- Rear part of a drone's upper shell, over the electronics. 100 a year.
- Datum: the body's centre; y to the tail, z up. It stands on a deck at z 20 and continues the nose shell, a half-ellipsoid 268 by 496 mm and 70 high. They are bonded at y -60 over an 8 mm tongue on the nose shell.
- M3 screws from below at (±122, ±24), (±116, 74) and (±68, 196).
- Under the rim, between the arms, lies a foam strip at z 20, 5 mm wide and 2 mm thick, squeezed to 1.3.
- Hatch: 103.4 mm wide, reaching y 155.7, on 2 mm foam squeezed to 1.4. Two 11 mm knuckles, 56 mm apart, turn on 5 mm pins at y 162, z 80. It opens 105° and must rest there.
- Masts, 14 mm, at x ±100, each with a foam washer 19 mm across.
- Two antenna arms, 16 by 3 mm, leave at negative x on the deck, y ±48.
- Arm locks, 12 mm wide and up to z 35, at 45° behind.
- Drizzle, sun, -20 to 50 °C.

It's a large, thin double curve with hinges, ledges and posts inside, and at 100 a year a mould can't pay. I sinter it in PA12 and paint it.

The shell is 1.6 mm thick. Round the hatch it steps down to a ledge 3 mm wide and 2 mm thick, which carries the foam. Under the hinges it thickens to about 5 mm, because the open hatch levers there.

Each hinge has two ears, nearly 6 mm thick, with an 11.6 mm slot for the knuckle. A sloping bar behind them stops the hatch at 105° and gives it a place to rest.

The eight posts have 4 mm holes for melted-in brass inserts, since threads in nylon would wear. At each mast a collar gives a flat face at z 55 for the foam washer, round a 15 mm hole. The slots for the antenna arms leave 0.5 mm at each side and above.

The model, in build123d:

```python
"""Canopy."""

import functools
from math import cos, radians, sin, sqrt
from build123d import *

ARM_ANGLES = (315, 45, 135, 225)
SHEET = 2
DECK = 18  # half the room between the plates
WAIST = DECK + SHEET
INSERT_HOLE = 4
INSERT_L = 6
BODY_A, BODY_B = 134, 248  # half width and half length
DOME_UP, DOME_DOWN = 70, 62
WALL = 1.6
SEAM = 0.3
COWL_SEAM_Y = -60
GASKET_W = 5
GASKET_GAP = 1.3
WELL_X, WELL_FRONT, WELL_BACK = 55, -210, -110  # the finger wells above and below the nose
WELL_FLOOR = 27
HATCH_BACK, LEDGE, LEDGE_T, HATCH_GAP = 156, 3, 2, 1.4  # the hatch squeezes its gasket to the gap
HATCH_PRESS = 0.6  # the hatch can be pressed this far past shut, so that its barb drops under the catch
HATCH_X = 52  # half the hatch's recess; the hatch swings between the mast antennas with 4.3 a side
MAST_SEAL, MAST_SEAL_Z = (12.4, 19, 3), 55  # a foam washer under the canopy, stretched over the mast
PLINTH_TOP = 100
LATCH_W = 64
HATCH_AXIS, KNUCKLE_R, KNUCKLE_W, HINGE_W, HINGE_HOLE, HATCH_OPEN = (162, 80), 5.5, 11, 23.5, 5.2, 105
HINGE_X = 28  # two hinges, far enough apart to keep the hatch straight
VENTS, VENT_DEPTH = [(62, -150), (112, -75)], 0.6  # they look upward, so they are blind
NOSE_BOSSES = [(s * 68, -196) for s in (1, -1)]
SIDE_BOSSES = [(116, -74), (122, -24), (122, 24), (116, 74)]
COWL_SCREWS = [*NOSE_BOSSES, *[(x, -y) for x, y in NOSE_BOSSES], *SIDE_BOSSES, *[(-x, y) for x, y in SIDE_BOSSES]]
BOSS_D = 9.6
BLOCK_OUT = 162
EAR_R = 6
LOCK_Z = 29
LUG_W = 12
MAST_X = 100
FITTING_D = 14
RAIL_T = 3
RAIL_TONGUE = 16
RAIL_TONGUE_Y = 48
RAIL_IN = -106
LOW = (Align.CENTER, Align.CENTER, Align.MIN)
HIGH = (Align.CENTER, Align.CENTER, Align.MAX)


def block(x, y, z, mode=Mode.ADD):
    with Locations((sum(x) / 2, sum(y) / 2, sum(z) / 2)):
        Box(abs(x[1] - x[0]), abs(y[1] - y[0]), abs(z[1] - z[0]), mode=mode)


def area(x, y, mode=Mode.ADD):
    with Locations((sum(x) / 2, sum(y) / 2)):
        Rectangle(abs(x[1] - x[0]), abs(y[1] - y[0]), mode=mode)


def bore(d, depth, lead_in=0):
    Cylinder(d / 2, depth, align=HIGH, mode=Mode.SUBTRACT)
    if lead_in:
        Cone(d / 2, d / 2 + lead_in, lead_in, align=HIGH, mode=Mode.SUBTRACT)


def facing(origin, normal):
    return Plane(origin, z_dir=normal).location


@functools.cache
def dome(side, inset=0):
    """The oval above (1) or below (-1) the waist."""
    with BuildPart() as oval:
        Sphere(1, arc_size1=0 if side > 0 else -90, arc_size2=90 if side > 0 else 0, align=None)
        scale(by=(BODY_A - inset, BODY_B - inset, (DOME_UP if side > 0 else DOME_DOWN) - inset), about=(0, 0, 0))
    return oval.part.transform_geometry(Matrix([[1, 0, 0, 0], [0, 1, 0, 0], [0, 0, 1, side * WAIST], [0, 0, 0, 1]]))


def dome_height(x, y):
    return WAIST + DOME_UP * sqrt(1 - (x / BODY_A) ** 2 - (y / BODY_B) ** 2)


def gasket_room(side):
    with BuildPart() as room:
        with BuildSketch(Plane.XY.offset(side * WAIST)):
            Rectangle(3 * BODY_A, 3 * BODY_B)
            Ellipse(BODY_A - GASKET_W - 2 * SEAM, BODY_B - GASKET_W - 2 * SEAM, mode=Mode.SUBTRACT)
        extrude(amount=GASKET_GAP, both=True)
    return room.part


def arm_notches(x, half, z):
    for angle in ARM_ANGLES:
        with Locations(Rot(0, 0, angle)):
            block((x, BODY_B), (-half, half), z, Mode.SUBTRACT)


@functools.cache
def upper_shell():
    top, front = WAIST + DOME_UP + 5, WELL_BACK + LEDGE
    with BuildPart() as rim:  # the ledge for the hatch's gasket, and a thick patch under its hinges
        block((-HATCH_X - LEDGE, HATCH_X + LEDGE), (WELL_BACK, HATCH_BACK + LEDGE), (WAIST + 1, top))
        block((-HINGE_X - HINGE_W, HINGE_X + HINGE_W), (HATCH_BACK, HATCH_AXIS[0] + 36), (WAIST + 1, top))
        add(dome(1, WALL + HATCH_GAP + LEDGE_T), mode=Mode.SUBTRACT)
    with BuildPart() as room:
        add(dome(1, WALL))
        add(rim.part, mode=Mode.SUBTRACT)
        block((-WELL_X - WALL, WELL_X + WALL), (WELL_FRONT - WALL, front), (WELL_FLOOR - WALL, top), Mode.SUBTRACT)
        with Locations(*[(x, y, top) for x, y in COWL_SCREWS]):
            bore(BOSS_D - 1, top)
    with BuildPart() as land:  # the pressed hatch stops on it
        block((-LATCH_W / 2, LATCH_W / 2), (WELL_BACK - 2, front), (WAIST + 1, top))
        add(dome(1, WALL + HATCH_PRESS), mode=Mode.INTERSECT)
    with BuildPart() as seat:
        block((-HATCH_X, HATCH_X), (WELL_BACK - 1, HATCH_BACK), (WAIST + 1, top))
        add(dome(1, WALL + HATCH_GAP), mode=Mode.SUBTRACT)
        add(land.part, mode=Mode.SUBTRACT)
    with BuildPart() as vents:
        with Locations(*[(s * x, y, dome_height(x, y)) for x, y in VENTS for s in (1, -1)]):
            Box(2, 12, 12)
        add(dome(1, VENT_DEPTH), mode=Mode.SUBTRACT)
    with BuildPart() as shell:
        add(dome(1))
        add(room.part, mode=Mode.SUBTRACT)
        add([seat.part, vents.part, gasket_room(1)], mode=Mode.SUBTRACT)
        block((-WELL_X, WELL_X), (WELL_FRONT, WELL_BACK), (WELL_FLOOR, top), Mode.SUBTRACT)
        block((LEDGE - HATCH_X, HATCH_X - LEDGE), (front + LEDGE, HATCH_BACK - LEDGE), (WAIST, top), Mode.SUBTRACT)
        arm_notches(BLOCK_OUT - 2 * EAR_R - 1, LUG_W / 2 + 1.5, (WAIST, LOCK_Z + LUG_W / 2 + 1.5))
        with Locations(*[facing((x, y, WAIST), (0, 0, -1)) for x, y in COWL_SCREWS]):
            bore(INSERT_HOLE, INSERT_L + 3)
    return shell.part


(y, z), half, lean = HATCH_AXIS, HINGE_W / 2, radians(HATCH_OPEN)
stop = lambda rise: (y + (KNUCKLE_R - rise * cos(lean)) / sin(lean), z + rise)
with BuildPart() as hinge:
    with BuildSketch(Plane.YZ):
        with Locations(HATCH_AXIS):
            Circle(KNUCKLE_R)
        area((y - KNUCKLE_R, y + KNUCKLE_R + 1), (z - 20, z))
    extrude(amount=half, both=True)
    block((-KNUCKLE_W / 2 - SEAM, KNUCKLE_W / 2 + SEAM), (y - 6, y + 6), (z - 20, z + 6), Mode.SUBTRACT)
    with BuildSketch(Plane.YZ):  # the open hatch leans on this bar
        Polygon((y + KNUCKLE_R + 0.7, z - 24), (y + 25, z - 24), (y + 13, z + 10), stop(10), stop(6), (y + KNUCKLE_R + 0.7, z), align=None)
    extrude(amount=half, both=True)
    with Locations(facing((half, y, z), (1, 0, 0))):
        bore(HINGE_HOLE, HINGE_W)
with BuildPart() as hinges:
    with GridLocations(2 * HINGE_X, 0, 2, 1):
        add(hinge.part)
    add(dome(1, WALL / 2), mode=Mode.SUBTRACT)
with BuildPart() as collars:  # flat seats for the masts' seals
    with Locations((MAST_X, 0, MAST_SEAL_Z), (-MAST_X, 0, MAST_SEAL_Z)):
        Cylinder(MAST_SEAL[1] / 2, DOME_UP, align=LOW)
    add(dome(1, WALL / 2), mode=Mode.INTERSECT)
with BuildPart() as canopy:
    add(upper_shell())
    split(bisect_by=Plane.XZ.offset(-SEAM / 2 - COWL_SEAM_Y), keep=Keep.BOTTOM)
    add([hinges.part, collars.part])
    with Locations((MAST_X, 0, PLINTH_TOP), (-MAST_X, 0, PLINTH_TOP)):
        bore(FITTING_D + 1, PLINTH_TOP)
    for s in (1, -1):
        block((-BODY_A, RAIL_IN), (s * RAIL_TONGUE_Y - RAIL_TONGUE / 2 - 0.5, s * RAIL_TONGUE_Y + RAIL_TONGUE / 2 + 0.5), (WAIST, WAIST + RAIL_T + 0.5), Mode.SUBTRACT)

result = canopy.part
```
